Each wheel of a site trolley turns on two sealed ball bearings, 20 × 42 × 12 mm. Something must keep their inner rings apart on the axle.

- Datum: the wheel's middle plane. The hub's shoulders hold the bearings' inner faces at 23 mm on either side.
- The axle journal is 19.98 mm in diameter and does not turn.
- The inner rings are 27 mm across at their faces; the seals begin beyond that.
- The hub's bore between the bearings is 37 mm and turns with the wheel.
- Side load to pass from ring to ring: 1.5 kN.
- 600 a year, in damp surroundings.

Without a solid path between the inner rings, a side load on the wheel would go through the balls of one bearing alone, while the other's inner ring slid along the journal. A plain sleeve gives that path, so that both bearings can share the load.

Its length is 46 mm, the distance between the hub's shoulders, so neither bearing is preloaded. The bore is 20.5 mm and slides freely over the journal. The outside is 25 mm: it bears on the inner ring only, 1 mm inside its edge, and clears the turning hub by 6 mm.

Inside the broken edges each face keeps 89 mm², so 1.5 kN presses it with about 17 MPa. Mild steel is ample. Turning makes both faces square in one set-up, and the edges are broken so that they do not scrape the journal. Zinc plating keeps it from rusting to the axle.

The part in CadQuery (millimetres):

```python
"""Wheel spacer. It stands on z = 0, along the axle; the wheel's middle plane is at z = 23."""

import cadquery as cq

edge_break = 0.5
hub_w = 70
wheel_spacer_steps, wheel_spacer_bore = (25, hub_w - 24), 20.5

d, length = wheel_spacer_steps

result = (
    cq.Workplane("XY")
    .circle(d / 2)
    .circle(wheel_spacer_bore / 2)
    .extrude(length)
    .faces("<Z or >Z")
    .edges()
    .chamfer(edge_break)
)
```
